- Needed: 10,000 a year, for a closed servo motor with no fan.
- Job: holds the wound stator core and passes its heat, about 160 W by estimate, to the air and the front flange.
- Datum: front face, z = 0; the rear face is at z = 140.
- Core: 102.09 mm across, shrunk in from the front, wet with a heat-conducting epoxy that can bear the torque by itself, lying from z = 23 to 111. Peak torque 18 N m.
- Covers at both ends: spigots for a 102 bore, 5 long, each with a 1.5 mm O-ring; M5 screws on a 112 circle at 59° and every 90° on.
- Machine bolts: M8 with 13 mm heads on a 130 circle at 45°, put in from behind the front flange.
- On top: a 39 mm square socket base centred at z = 120, with M3 screws 31 apart both ways; leads enter at z = 126 through a 14 mm hole; M4 earth screw at z = 114.5, 8 mm off centre.
- Hose-down, IP65.

The section is the same from end to end apart from its bores, so it is sawn from a 6063 extrusion. The profile die gives three things that would otherwise be machined: cooling grooves, channels for the machine bolts, and 4.2 mm ports that are tapped M5 at both ends without drilling.

The outline is 109 mm across. Its corners are drawn in to a radius of 54.4 mm, which leaves about 4 mm round each 13 mm bolt head. The top keeps a flat 39 mm wide for the socket base, with grooves only beside it.

The profile's bore is 101 mm. Turning it to 102 from the front down to z = 111 leaves a 0.5 mm shoulder that stops the core. A short register is turned at the rear. Both mouths have a lead-in 1.4 mm long at about 20°, so the O-rings slide in without being cut.

The model, in build123d:

```python
"""Stator housing. z = 0 is its front face, and y is up.

STACK_Z, STACK_END, PEDESTAL_Z, LEAD_HOLE_Z and the second figure of MOTOR_EARTH
count from the front flange's mounting face, which lies FLANGE_T ahead of z = 0.
"""

import math
from build123d import *

LEAD_IN = 0.5
FLANGE_T = 12
TIE_CIRCLE = 112
TIE_ANGLE = 59
HOUSING, LOBE, PROFILE_BORE, PORT_D = 109, 71, 101, 4.2
FINE_GROOVES, FINE_W, FINE_DEEP = [4.5 + 4 * k for k in range(5)], 2, 1.5
WIDE_GROOVES, WIDE_W, WIDE_DEEP = (25.5, 31), 3, 2
FLANK_GROOVES, FLANK_DEEP = (45, 49.5), 1
HOUSING_L = 140
BORE, REGISTER_L, TIE_THREAD = 102, 5.5, 14
RING_LEAD = 1.4  # length of the 20 degree lead-in of a bore that slides over an O-ring
SHEET_T, SHEETS, STACK_Z = 0.5, 176, 35
STACK_L = SHEETS * SHEET_T
STACK_END = STACK_Z + STACK_L
SOCKET_PITCH = 31
PEDESTAL = 39
PEDESTAL_Z = 132
LEAD_HOLE_D, LEAD_HOLE_Z, MOTOR_EARTH = 14, 138, (8, 126.5)
CUT = Mode.SUBTRACT


def square_of(pitch, at=(0, 0)):
    return [(at[0] + a * pitch / 2, at[1] + b * pitch / 2) for a, b in ((-1, -1), (1, -1), (1, 1), (-1, 1))]


def outline(points, plane=Plane.XY):
    """A face through points (x, y), or (x, y, corner radius)."""
    with BuildSketch() as sketch:
        add(Face(Wire.make_polygon([p[:2] for p in points])))
        for p in points:
            if len(p) > 2:
                fillet(sketch.vertices().sort_by_distance((p[0], p[1], 0))[0], p[2])
    return plane * sketch.sketch.face()


def half_section(points):
    """The face that is revolved about z, through points (r, z)."""
    return outline(points, Plane.XZ)


def behind(y):
    """The plane at y that faces toward -y; a sketch on it has its x along x and its y along z."""
    return Plane.XZ.offset(-y)


def seat_line(d, mouth, floor, inner_d, lead=LEAD_IN):
    """The turned line of a bore, from its lead-in, which is lead long, down to its shoulder."""
    way = math.copysign(1, floor - mouth)
    return [(d / 2 + LEAD_IN + LEAD_IN / lead, mouth - way), (d / 2, mouth + way * lead), (d / 2, floor), (inner_d / 2, floor)]


def seat_cut(d, mouth, floor, lead=LEAD_IN):
    line = seat_line(d, mouth, floor, 0, lead)
    return half_section([*line, (0, line[0][1])])


def housing_profile():
    """The extrusion: four ribbed lobes, with corner channels for the mounting bolts and four screw ports."""
    face = HOUSING / 2
    with BuildSketch() as sketch:
        RectangleRounded(HOUSING, LOBE, 1)
        RectangleRounded(LOBE, HOUSING, 1)
        Circle(face - 0.1)
        for places, width, deep in ((FINE_GROOVES, FINE_W, FINE_DEEP), (WIDE_GROOVES, WIDE_W, WIDE_DEEP)):
            sides = [(a * face, b * at) for at in places for a in (-1, 1) for b in (-1, 1)]
            with Locations(*sides):
                RectangleRounded(2 * deep, width, 0.5, mode=CUT)
            with Locations(*[(at, y) for y, at in sides if abs(at) > PEDESTAL / 2]):
                RectangleRounded(width, 2 * deep, 0.5, mode=CUT)
        with PolarLocations(0, 4):
            with Locations(*[(at, side * LOBE / 2) for at in FLANK_GROOVES for side in (-1, 1)]):
                RectangleRounded(FINE_W, 2 * FLANK_DEEP, 0.5, mode=CUT)
        Circle(PROFILE_BORE / 2, mode=CUT)
        with PolarLocations(TIE_CIRCLE / 2, 4, TIE_ANGLE):
            Circle(PORT_D / 2, mode=CUT)
    return sketch.sketch.face()


with BuildPart() as part:
    extrude(housing_profile(), HOUSING_L)
    revolve(seat_cut(BORE, 0, STACK_END - FLANGE_T, RING_LEAD), Axis.Z, mode=CUT)
    revolve(seat_cut(BORE, HOUSING_L, HOUSING_L - REGISTER_L, RING_LEAD), Axis.Z, mode=CUT)
    with Locations((0, 0, 0), (0, 0, HOUSING_L)), PolarLocations(TIE_CIRCLE / 2, 4, TIE_ANGLE):
        Cylinder(2.5, 2 * TIE_THREAD, mode=CUT)
    with BuildSketch(behind(HOUSING / 2)):  # lead hole, earth screw and the pedestal's screws
        with Locations((0, LEAD_HOLE_Z - FLANGE_T)):
            Circle(LEAD_HOLE_D / 2)
        with Locations((MOTOR_EARTH[0], MOTOR_EARTH[1] - FLANGE_T)):
            Circle(2)
        with Locations(*square_of(SOCKET_PITCH, (0, PEDESTAL_Z - FLANGE_T))):
            Circle(1.5)
    extrude(amount=10, mode=CUT)

result = part.part
```
